A pair of angular contact bearings holds the ball screw of a strut, and something must keep their outer rings in the housing. Measure from the housing's end face, z = 0.

The outer rings are 19 mm outside and 15.5 mm inside, and end at z = -0.7. The housing is 34 mm in diameter, with three M2.5 threads, 5 mm deep, on a 27 mm circle at 30, 150 and 270°. A stop ring turns with the screw through the middle, 15 mm across at its widest. On the 90° side a circuit board stands with its back 13 mm from the axis. The ball nut, 21 mm in diameter, comes down to z = 5.9, and a sleeve with a 35 mm bore is slid over everything at assembly.

The screw can pull with 1,090 N. The rings must be clamped, with no play left. We need 720 a year.

To clamp the rings for certain, the cap must touch them before it touches the housing. Its spigot is 1 mm long and the rings lie 0.7 mm deep, so a 0.3 mm gap stays open under the flange.

The spigot is 18.9 mm in diameter and the bore 16.5 mm. It therefore presses on the outer ring only and leaves 0.75 mm round the turning stop ring. The flange matches the housing at 34 mm and is 3.5 mm thick, well below the nut. The heads of its M2.5 cap screws reach z = 6.3, but stand beside the nut and clear it by 0.75 mm. A flat 12.5 mm from the axis keeps 0.5 mm off the board.

Three M2.5 screws at 0.3 N·m clamp with about 0.3 / (0.2 × 0.0025) = 600 N each. That makes 1,800 N against the 1,090 N pull, so the rings stay seated. I mill it from 303 stainless, with spigot, bore and holes in one set-up and the back in a second.

CAD program (CadQuery, mm):

```python
"""Bearing cap. Here z = 0 is the underside of the flange, 0.3 above the housing's end face."""

import cadquery as cq

CLEARANCE = {2: 2.2, 2.5: 2.7, 3: 3.2, 4: 4.3, 6: 6.6}
SEAM = 0.3  # chamfer on the spigot's end and on the bore's mouth in the back
RADIAL_ANGLES = (30, 150, 270)
BEARING_OD = 19
HOUSING_D = 34
SHOULDER_D = 16.5
BEARING_CAP_T = 3.5
BEARING_CAP_PCD = 27
BEARING_CAP_FLAT = 12.5
BEARING_CAP_SPIGOT_D, BEARING_CAP_SPIGOT_L = BEARING_OD - 0.1, 1

cap = (
    cq.Workplane("XY")
    .circle(HOUSING_D / 2)
    .extrude(BEARING_CAP_T)
    .faces("<Z")
    .workplane()
    .circle(BEARING_CAP_SPIGOT_D / 2)
    .extrude(BEARING_CAP_SPIGOT_L)
    .faces("<Z")
    .edges()
    .chamfer(SEAM)
    .faces(">Z")
    .workplane(origin=(0, 0, 0))
    .hole(SHOULDER_D)
    .faces(">Z")
    .edges(cq.selectors.RadiusNthSelector(0))
    .chamfer(SEAM)
)

cap = cap.cut(
    cq.Workplane("XY")
    .box(HOUSING_D, HOUSING_D, HOUSING_D, centered=(True, False, True))
    .translate((0, BEARING_CAP_FLAT, 0))
)

cap = (
    cap.faces(">Z")
    .workplane(origin=(0, 0, 0))
    .polarArray(BEARING_CAP_PCD / 2, RADIAL_ANGLES[0], 360, len(RADIAL_ANGLES))
    .hole(CLEARANCE[2.5])
)

result = cap
```
